A panel machining centre has a 7,200 mm bed. This beam is one half of its middle member, and carries a guide rail for the travelling column and one for the table.

Datum: inner end, front face, top face.
- Length 3,600 mm; it meets its twin at the inner end.
- Ribs 15 mm thick support it, centred 0, 1,200, 2,400 and 3,592 mm from the inner end.
- On top lie two welded seat strips: one covers 20 to 50 mm from the front, the other 120 to 180 mm. Both need flat support over their full width.
- Two chip sheets, end to end, are held to the front face by two M6 screws each, 26 mm below the top, at 300, 1,500, 2,100 and 3,300 mm.
- Two guide blocks, 840 mm apart, press on the wider strip with up to 22 kN each. Sag between ribs should stay below 0.05 mm.
- 120 a year.

Stiffness between the ribs decides this beam. I use S235 box tube, 200 × 400 × 10 mm, sawn to 3,600 mm.

The width comes from the strips. A cold-formed tube with 10 mm walls may have corners of 20 to 30 mm radius. I order it with 20 mm, so its flat top is 160 mm wide and runs from 20 to 180 mm. That is exactly the span of the two strips; a narrower tube would leave an edge hanging over a corner.

With 22 kN in the middle of a 1,200 mm span, taken as simply supported, the tube (I ≈ 2.3 × 10⁸ mm⁴) bends about 0.016 mm and sees about 6 MPa. On so short a span shear adds about 0.011 mm (22,000 × 1,200 / (4 × 81,000 × 7,500)), so it sags about 0.027 mm in all, which is within the 0.05 mm. The top wall also gives under a block, by an estimated 0.1 mm all along the beam; this is to be tested.

The only machining is four M6 threads through the 10 mm front wall. The guide seats are on the strips, so the tube itself needs no ground face.

CAD program (CadQuery, mm):

```python
"""Middle beam. Origin in the middle of its top face, with the front face at y = -100; either end can be the inner one."""

import cadquery as cq


def spaced(count, pitch, middle=0):
    """Places at an even pitch about a middle."""
    return [middle + (k - (count - 1) / 2) * pitch for k in range(count)]


HALF = 3600  # the beams are welded from two halves, as the saw takes 6000
BEAM_W, BEAM_H, BEAM_WALL = 200, 400, 10
REAR_BEAM_TOP = 720
SLOPE_L, SLOPE_HOLES = HALF / 2, spaced(2, 1200)
SLOPE_SCREW_Z = {"front": 634, "rear": 694}


def hollow(w, h, wall, length):
    """Cold-formed box tube to EN 10219, along X."""
    outer = cq.Workplane("XY").box(length, w, h).edges("|X").fillet(2 * wall)
    inner = cq.Workplane("XY").box(length, w - 2 * wall, h - 2 * wall).edges("|X").fillet(wall)
    return outer.cut(inner)


side_z = SLOPE_SCREW_Z["rear"] - REAR_BEAM_TOP

beam = hollow(BEAM_W, BEAM_H, BEAM_WALL, HALF).translate((0, 0, -BEAM_H / 2))

side_holes = (
    cq.Workplane("XZ", origin=(0, -BEAM_W / 2, 0))
    .pushPoints([(m + x, side_z) for m in spaced(2, SLOPE_L) for x in SLOPE_HOLES])
    .circle(6 / 2)
    .extrude(-BEAM_WALL)
)

result = beam.cut(side_holes)
```
